Your part is the straight member between the shoulder and the elbow of a robot arm, 120 a year. Light weight matters, as the shoulder motor lifts it.

The two joint axes are 900 mm apart. The shoulder housing's round mouth faces the elbow 170 mm from the shoulder axis; the elbow's mouth is 118 mm from its own. Both have a 132 mm bore. In each mouth sits a collar, bonded over the member's end, which reaches 24 mm inside the mouth's face.

Eighteen radial M6 screws, evenly spaced and 11 mm inside each face, thread into the collar, which needs about 10 mm of wall for them. Their tips run on 3.5 mm past the collar's bore. A 6 mm key pin, midway between two screws, goes right through collar and member.

Bending is 684 N m at the shoulder end and 265 at the elbow; an emergency stop brings about 1,340. Cables and an air hose run inside, and need 30 mm.

A round tube suits bending from any side and leaves its middle free for the cables. I saw it from drawn 6061-T6 and anodise it.

The mouth's 132 mm less 10 mm of collar all round gives an outside diameter of 112 mm, the largest that fits. Size is the cheapest way to stiffness, so I use all of it. The length is 900 − 170 − 118 + 2 × 24 = 660 mm.

With a 5 mm wall the steady load gives 16 MPa, and the emergency stop 31 MPa. Between the collars the tube bends by about 1.7 mrad, which matters more than the stress.

Each end has eighteen 6.6 mm holes, 13 mm in, so that the screw tips enter freely and don't push on the bond. They take over a third of the section, but the collar surrounds the tube there. One reamed 6.03 mm hole at each end takes the key pin and holds the collar's angle while the glue sets.

CAD program (CadQuery, mm):

```python
"""Upper arm tube, along z from its shoulder end at z = 0, which lies 146 mm from the shoulder axis."""

import cadquery as cq

UPPER_ARM = 900
PIN_SLIP = 0.03
CLEAR = {3: 3.4, 4: 4.5, 5: 5.5, 6: 6.6, 8: 9, 12: 13.5, 16: 17.5}

PORT_SCREW = 6
PORT_COUNT = 18  # at the shoulder drive's peak of 840 N m the worst screw takes 1.4 kN, and its friction holds 1.5
PORT_SCREW_AT = 11
KEY_PIN = 6

SHOULDER_REACH = 170
ELBOW_REACH = 118
UPPER_TUBE_D = 112
TUBE_WALL = 5
COLLAR_SOCKET = 24
UPPER_TUBE_L = UPPER_ARM - SHOULDER_REACH - ELBOW_REACH + 2 * COLLAR_SOCKET

inset = COLLAR_SOCKET - PORT_SCREW_AT
ends = (inset, UPPER_TUBE_L - inset)


def drills(d):
    """A drill through the wall at each end of the tube, on the +x side."""
    return (
        cq.Workplane("YZ", origin=(UPPER_TUBE_D / 2 - TUBE_WALL - 1, 0, 0))
        .pushPoints([(0, z) for z in ends])
        .circle(d / 2)
        .extrude(TUBE_WALL + 2)
    )


tube = (
    cq.Workplane("XY")
    .circle(UPPER_TUBE_D / 2)
    .circle(UPPER_TUBE_D / 2 - TUBE_WALL)
    .extrude(UPPER_TUBE_L)
    .faces("<Z or >Z")
    .edges()
    .chamfer(0.3)
)

screw_drills = drills(CLEAR[PORT_SCREW])
for k in range(PORT_COUNT):
    tube = tube.cut(screw_drills.rotate((0, 0, 0), (0, 0, 1), 360 * (k + 0.5) / PORT_COUNT))

tube = tube.cut(drills(KEY_PIN + PIN_SLIP))

result = tube
```
